- What it does: joins a landing leg to the flat belly of a 130 kg drone.
- Datum: where the leg's axis meets the belly.
- Leg: round tube, 25 mm outside, leaning outward 15.5° from upright. It must come off for repair.
- Belly: two M5 screws, square to the belly, at 25.5 mm fore and aft of the datum. Two more sit 25.5 mm inboard and outboard; their nuts or heads, up to 9.3 mm across, must stay clear.
- A cross brace holds the leg 91 mm down its axis, and its fitting begins at 63 mm; keep above that.
- Hard landing: 1.3 kN up the leg, and 3 kN across it in the inboard-outboard plane, about 35 mm below the belly.
- Outdoors: wet grass, ash.
- 240 a year.

The sideways 3 kN governs. At 35 mm below the belly it gives 105 N m, which tips the socket over its edge, 16.6 mm from the screws' line. Each M5 then pulls with about 3.2 kN.

The body is 32 mm square, which keeps clear of the inboard and outboard nuts. Tabs reach fore and aft to ±32 mm for the two screws. They are 6 mm thick: the screw acts 9.5 mm from the body, so the tab's root sees about 160 MPa, safe in 6061-T6.

The bore is 25.2 mm and 48 mm deep, nearly two diameters, so the 0.2 mm of play lets the leg rock by only about 0.24°. Below 38 mm the square turns into a 31 mm round nose with a 2.9 mm wall, which saves weight. An M4 cross bolt 27 mm down keeps the leg in and lets it be changed.

The top is cut at 15.5°, so the lean is in this piece and the leg stays a straight tube. It is milled from both sides, then stood up for nose and bore.

The model, in CadQuery:

```python
"""Leg socket. The origin is where the leg's axis meets the belly; z runs up the leg, 15.5° from upright, and x points outboard."""

import math
import cadquery as cq

CLEAR = {3: 3.4, 4: 4.5, 5: 5.5, 6: 6.6, 8: 9}  # clearance holes, ISO 273
LEAD_IN = 0.5
BOLT_Y = 18
LEG_ANGLE = 15.5
TAB_Y = BOLT_Y * math.sqrt(2)
LEAN = math.radians(LEG_ANGLE)
LEG_SOCKET_W, LEG_SOCKET_SQUARE, LEG_SOCKET_L, LEG_SOCKET_D, LEG_BORE, LEG_TOP, LEG_BOLT = 32, 38, 58, 31, 25.2, 10, 27
TAB_T, TAB_END = 6, 32

half = LEG_SOCKET_W / 2
belly = cq.Plane(origin=(0, 0, 0), xDir=(math.cos(LEAN), 0, -math.sin(LEAN)), normal=(math.sin(LEAN), 0, math.cos(LEAN)))
rise = half * math.tan(LEAN)
drop = TAB_T / math.cos(LEAN)

tabs = (
    cq.Workplane("XZ")
    .polyline([(-half, rise), (half, -rise), (half, -rise - drop), (-half, rise - drop)])
    .close()
    .extrude(TAB_END, both=True)
)
bolt = cq.Workplane("YZ", origin=(0, 0, -LEG_BOLT)).circle(CLEAR[4] / 2).extrude(half, both=True)

socket = (
    cq.Workplane("XZ")
    .polyline([(-half, -LEG_SOCKET_SQUARE), (half, -LEG_SOCKET_SQUARE), (half, -rise), (-half, rise)])
    .close()
    .extrude(half, both=True)
    .union(tabs)
    .faces("<Z")
    .workplane(origin=(0, 0, 0))
    .circle(LEG_SOCKET_D / 2)
    .extrude(LEG_SOCKET_L - LEG_SOCKET_SQUARE)
    .faces("<Z")
    .workplane(origin=(0, 0, 0))
    .hole(LEG_BORE, LEG_SOCKET_L - LEG_TOP)
    .faces("<Z")
    .edges(cq.selectors.RadiusNthSelector(0))
    .chamfer(LEAD_IN)
    .cut(bolt)
    .copyWorkplane(cq.Workplane(belly))
    .pushPoints([(0, -TAB_Y), (0, TAB_Y)])
    .hole(CLEAR[5], TAB_T + 1)
)

result = socket
```
